The rear half of a display figure's boot hides a steel foot post, 30 in diameter, and must hold on to it without any fixing in the steel; each figure has two, so 200 a year. With the datum on the post's axis at floor level of the boot, the post rises to 112, a foot plate 10 thick reaches 27 behind the axis, and the shin armour, which leans by up to 14°, surrounds the boot from as low as 92 up; to each side of the axis it leaves at least 30 at its lower edge and 26 at the boot's top, 133 up. The boot's front half meets this one in the plane through the axis, with screw posts 20 to each side at heights of 35 and 85 that stop 0.6 short of that plane, and an 11 mm cable in a rubber sleeve leaves a 16 mm hole in the back of the post at 60, running down and back at 45°.

Nothing may be fixed to the post, so the two halves clamp it. This half is a painted PA12 shell with a 2.5 wall, printed in nylon powder because its form is free all round.

Two ribs, 6 thick, lie at the screws' heights and are bored to 30, half round the post. The screw posts in this half reach the seam plane while their partners stop 0.6 short, so tightening squeezes the ribs on the steel before the posts meet. The screws go in from behind, with their heads sunk in bores of 6.2.

The shell's edge stops 1.2 short of the seam, which gives an even shadow line instead of a joint that has to match. The bottom is open over the foot plate. A 16 hole at 45° continues the post's cable hole through the heel, between the lower screws. The same piece serves both feet, so the boot without a cable has the hole too.

The part in FreeCAD (millimetres):

```python
"""Boot heel. The origin is on the post's axis, 13 below the boot's floor level: heights here are 13 more than in the brief. y points back."""

import math
import FreeCAD as App
import Part
from FreeCAD import Vector

BACK = Vector(0, 1, 0)
UP = Vector(0, 0, 1)
FAR = 2000
ANKLE_Z = 125
DISC_T = 10
PAD_T = 3
SOLE_Z = PAD_T + DISC_T
TUBE_D = 30
HEEL_HOLE_D = 16
HEEL_HOLE_Z = 73
HEEL_SLANT = 45
CLEAR = {2: 2.4, 2.5: 2.9, 3: 3.4, 4: 4.5, 5: 5.5, 6: 6.6, 8: 9}
WALL = 2.5
POST_D = 9
POST_FLOOR = 2.5
HEAD_BORE = 6.2
SEAM = 1.2
BOOT = [(13, -35, 35, -166, 33, (1.9, 4)), (22, -37, 37, -163, 33, (1.9, 4)), (32, -37, 37, -146, 33, (1.9, 3.6)), (45, -35, 35, -114, 34, (2, 3)),
        (62, -33, 33, -89, 37, (2, 2.6)), (85, -30, 30, -64, 39, (2, 2.4)), (110, -27, 27, -42, 33, 2.2), (130, -25, 25, -32, 28, 2.2), (146, -24, 24, -27, 25, 2.2)]


def even(rows, step):
    """Rows at even steps, on curves that pass through the given ones and never overshoot them."""
    flat = [(*r[:5], *(r[5] if isinstance(r[5], tuple) else (r[5], r[5]))) for r in rows]
    gaps = [math.hypot(b[0] - a[0], max(abs(v - u) for u, v in zip(a[1:5], b[1:5]))) for a, b in zip(flat, flat[1:])]
    rates = [[(v - u) / h for u, v in zip(a, b)] for a, b, h in zip(flat, flat[1:], gaps)]
    slopes = [rates[0], *([2 * p * q / (p + q) if p * q > 0 else 0 for p, q in zip(a, b)] for a, b in zip(rates, rates[1:])), rates[-1]]
    run, out = [0], []
    for gap in gaps:
        run.append(run[-1] + gap)
    count = max(round(run[-1] / step), 4)
    for i in range(count + 1):
        s = i * run[-1] / count
        k = min(sum(r <= s for r in run) - 1, len(gaps) - 1)
        t, h = (s - run[k]) / gaps[k], gaps[k]
        out.append([(1 + 2 * t) * (1 - t) ** 2 * a + t * (1 - t) ** 2 * h * p + t * t * (3 - 2 * t) * b + t * t * (t - 1) * h * q
                    for a, b, p, q in zip(flat[k], flat[k + 1], slopes[k], slopes[k + 1])])
    return out


def girth(row, count):
    """Points round one row, from the middle of the back."""
    z, x0, x1, y0, y1, front, back = row
    points = []
    for k in range(count):
        t = 2 * math.pi * k / count
        u, v = -math.sin(t), math.cos(t)
        n = back if v > 0 else front
        r = (abs(u) ** n + abs(v) ** n) ** (-1 / n)
        points.append(Vector((x0 + x1 + (x1 - x0) * r * u) / 2, (y0 + y1 + (y1 - y0) * r * v) / 2, z))
    return points


def body(rows, wall=0, step=11, count=28):
    """A smooth solid through rows. With a wall, the room inside it, which runs 1 past the bottom and the top."""
    rings = [girth(row, count) for row in even(rows, step)]
    if wall:
        inner = []
        for j, ring in enumerate(rings):
            below, above = rings[max(j - 1, 0)], rings[min(j + 1, len(rings) - 1)]
            shift = -1 if j == 0 else 1 if j == len(rings) - 1 else 0
            inner.append([])
            for k, p in enumerate(ring):
                out = (ring[(k + 1) % count] - ring[k - 1]).cross(UP)
                out.normalize()
                slope = (above[k] - below[k]).dot(out) / (above[k].z - below[k].z)
                inner[-1].append(p + out * (slope * shift - wall * min(math.hypot(1, slope), 2.6)) + Vector(0, 0, shift))
        rings = inner
    wires = []
    for ring in rings:
        curve = Part.BSplineCurve()
        curve.interpolate(Points=ring, PeriodicFlag=True, Parameters=[float(k) for k in range(count + 1)])
        wires.append(Part.Wire([curve.toShape()]))
    return Part.makeLoft(wires, True, False, False, 8)


BOOT_RIBS = (48, 98)
RIB_T = 6
BOOT_FIXES = [Vector(x, 0, z) for z in BOOT_RIBS for x in (-20, 20)]


def posts(d, y0, y1):
    """Cylinders along y, one at each screw."""
    return [Part.makeCylinder(d / 2, y1 - y0, p + BACK * y0, BACK) for p in BOOT_FIXES]


# the room inside the boot, less its ribs and screw posts
room = body(BOOT, WALL)
for z in BOOT_RIBS:
    room = room.cut(Part.makeBox(2 * FAR, 48, RIB_T, Vector(-FAR, -24, z - RIB_T / 2)))
for post in posts(POST_D, -12, 60):
    room = room.cut(post)

shell = body(BOOT).cut(room)
shell = shell.cut(Part.makeCylinder(TUBE_D / 2, ANKLE_Z - SOLE_Z, Vector(0, 0, SOLE_Z)))

# the slanted hole through the heel
slant = math.radians(HEEL_SLANT)
way = Vector(0, math.cos(slant), -math.sin(slant))
heel_hole = Vector(0, TUBE_D / 2, HEEL_HOLE_Z)
shell = shell.cut(Part.makeCylinder(HEEL_HOLE_D / 2, 45, heel_hole + way * 15, way))

# the back half, with its screw seats
half = shell.cut(Part.makeBox(2 * FAR, FAR + SEAM, 2 * FAR, Vector(-FAR, -FAR, -FAR)))
for boss in posts(POST_D - 2, 0, SEAM + 0.5):
    half = half.fuse(boss)
for bore in posts(CLEAR[3], -1, POST_FLOOR) + posts(HEAD_BORE, POST_FLOOR, 150):
    half = half.cut(bore)

result = half
Part.show(result)
```
